Half of a clamp on a feeder's stand, this part closes over a sliding 24 mm hexagon bar, one corner of which points into it; the other half lies 1 mm away across the bar's middle plane. Take x along the bar and y up from its axis, with x = 0 at a rack pinion 18.4 mm below that axis, 16.6 mm across and 16 mm wide, whose 10 mm journal runs out through this part to a crank. Three M8 screws enter the other half at (−28, −22), (118, −22) and (118, 22), and a hand lever pulls on an M8 stud held here at (−28, 22). At each screw a shim ring, 9 x 15 mm and about 1 mm thick, lies between the halves, chosen so that the bar just slides. The bar must slide freely or lock, and works with up to 150 Nm; 4,000 a year.

The bar should be gripped where it wedges, so the trough bears only on the two slopes beside its corner. There it has 0.03 mm of play, and 0.2 mm or more at the flats above and below. The trough is 171 mm long and holds 120 mm of the bar at full reach, where 150 Nm becomes about 1.3 kN at the ends, and its wall is 7.3 mm thick.

At 4,000 a year it is die cast in A380. The open side is the parting face, and everything drafts away from it. A flange ties the four bosses to the trough, and small pockets core the thick junctions. The stud's boss is 3 mm taller than the rest for more thread. The screw holes start at 10 mm, so the screws don't locate the cover.

A 19 mm pocket clears the pinion's teeth. The journal's 10 mm hole is reamed and the stud's hole tapped, and then the piece is powder coated with trough, holes and the shims' seats masked, since a coat under the shims would creep and tighten the trough on the bar.

CAD program (CadQuery, mm):

```python
"""Bracket cover. The pinion's axis is at x = -84 and the bar's at y = 45.5; z = 0 is the bar's middle plane, and the cover lies on its -z side."""

import math
import cadquery as cq

DRAFT = 1.5
BOX_DRAFT = 1
HEX = 24
ARM_Y = 45.5
RACK_MODULE = 1
RACK_TEETH = 14
RACK_SHIFT = 0.3
RACK_Y = ARM_Y - HEX / 2 + RACK_MODULE
CRANK_X, CRANK_Y = -84, RACK_Y - RACK_MODULE * (RACK_TEETH / 2 + RACK_SHIFT) - 0.1
BRACKET_FRONT = -126
BRACKET_REAR = 45
TROUGH_WALL = 7.3
SPLIT = 0.5
BOSS_X, BOSS_Y, BOSS_R, BOSS_Z = (-112, 34), 22, 9, 20
LEVER_AT = (BOSS_X[0], ARM_Y + BOSS_Y)
COVER_SCREWS = [(BOSS_X[0], ARM_Y - BOSS_Y), (BOSS_X[1], ARM_Y - BOSS_Y), (BOSS_X[1], ARM_Y + BOSS_Y)]
STUD_BOSS_Z = 23
STUD_Z = -17
JOURNAL_D = 10
JOURNAL_Z = 22
RACK_PINION_W = 16


def post(d, z0, z1, *places, draft=DRAFT):
    """A round boss or pocket at each location, d across at z0 and narrowing toward z1."""
    return (
        cq.Workplane("XY", origin=(0, 0, z0))
        .pushPoints(places)
        .circle(d / 2)
        .extrude(z1 - z0, taper=draft)
    )


def bore(d, z0, z1, *places):
    return post(d, z0, z1, *places, draft=0)


def drafted(sketch, z0, z1, *places, angle=DRAFT):
    """A sketch that stands at z0 at each location and narrows toward z1."""
    return (
        cq.Workplane("XY", origin=(0, 0, z0))
        .pushPoints(places)
        .placeSketch(sketch)
        .extrude(z1 - z0, taper=angle)
    )


def turned(*corners):
    """A body of revolution about z from its corners (r, z)."""
    return cq.Workplane("XZ").polyline(corners).close().revolve()


def oblong(w, h, r):
    return cq.Sketch().rect(w, h).vertices().fillet(r)


def clamp_half(lever_boss):
    """What the bracket and its cover share: a trough for the hexagon, with a flange, four bosses and the pinion's room."""
    length, middle = BRACKET_REAR - BRACKET_FRONT, (BRACKET_REAR + BRACKET_FRONT) / 2
    half = (
        cq.Workplane("YZ", origin=(BRACKET_FRONT, 0, 0))
        .polyline(trough()[::-1])
        .close()
        .offset2D(TROUGH_WALL)
        .extrude(length)
        .intersect(drafted(oblong(length - 1, 60, 1), SPLIT, HEX, (middle, ARM_Y)))
        .union(drafted(oblong(length, 2 * BOSS_Y + 3, 3), SPLIT, 4, (middle, ARM_Y), angle=BOX_DRAFT))
    )
    # webs from the bosses to the trough
    half = half.union(
        drafted(oblong(2 * BOSS_R, 2 * BOSS_Y - 4, 1), SPLIT, BOSS_Z - 0.5, *[(x, ARM_Y) for x in BOSS_X])
    )
    for at, top in zip([LEVER_AT, *COVER_SCREWS], (lever_boss, BOSS_Z, BOSS_Z, BOSS_Z)):
        boss = (
            turned((0, 0), (BOSS_R + 0.5, 0), (BOSS_R, top - SPLIT), (0, top - SPLIT))
            .edges(">Z")
            .fillet(1.5)
            .translate((*at, SPLIT))
        )
        half = half.union(post(2 * BOSS_R + 3, SPLIT, 4, at, draft=3)).union(boss)
    pinion_room = (
        turned((0, 0), (13.5, 0), (13, JOURNAL_Z - SPLIT - 7), (11, JOURNAL_Z - SPLIT), (0, JOURNAL_Z - SPLIT))
        .edges(">Z")
        .fillet(2)
        .translate((CRANK_X, CRANK_Y, SPLIT))
    )
    return half.union(pinion_room)


def trough():
    """The hexagon bears on the two slopes."""
    corner, flat = HEX / math.sqrt(3) + 0.03, HEX / 2 + 0.2
    knee = corner - flat / math.sqrt(3)
    return [(ARM_Y + y, z) for y, z in ((-flat - 0.4, SPLIT), (-flat, knee), (0, corner), (flat, knee), (flat + 0.4, SPLIT))]


def clamp_hollows():
    crank = (CRANK_X, CRANK_Y)
    junctions = [(CRANK_X, CRANK_Y + 10), *[(x, ARM_Y + side * 9) for x in BOSS_X for side in (-1, 1)]]
    return (
        cq.Workplane("YZ", origin=(BRACKET_FRONT - 1, 0, 0))
        .polyline(trough()[::-1])
        .close()
        .extrude(BRACKET_REAR - BRACKET_FRONT + 2)
        .union(post(19, 0, RACK_PINION_W / 2 + 0.3, crank, draft=3))
        .union(post(JOURNAL_D - 0.6, RACK_PINION_W / 2, JOURNAL_Z + 1, crank, draft=2))
        .union(drafted(oblong(11, 6, 1.5), 5, 13.5, *junctions, angle=3))  # cores the junctions
    )


def bracket_cover_casting():
    return (
        clamp_half(STUD_BOSS_Z)
        .cut(clamp_hollows())
        .cut(post(10, SPLIT, BOSS_Z, *COVER_SCREWS, draft=2))
        .cut(post(6.2, SPLIT, STUD_BOSS_Z, LEVER_AT, draft=2))
        .mirror("XY")
    )


cover = (
    bracket_cover_casting()
    .cut(bore(JOURNAL_D, 0, -JOURNAL_Z, (CRANK_X, CRANK_Y)))
    .cut(bore(8, 0, STUD_Z - 2, LEVER_AT))  # for the lever's stud
    .cut(bore(6.8, 0, -STUD_BOSS_Z, LEVER_AT))
)

result = cover
```
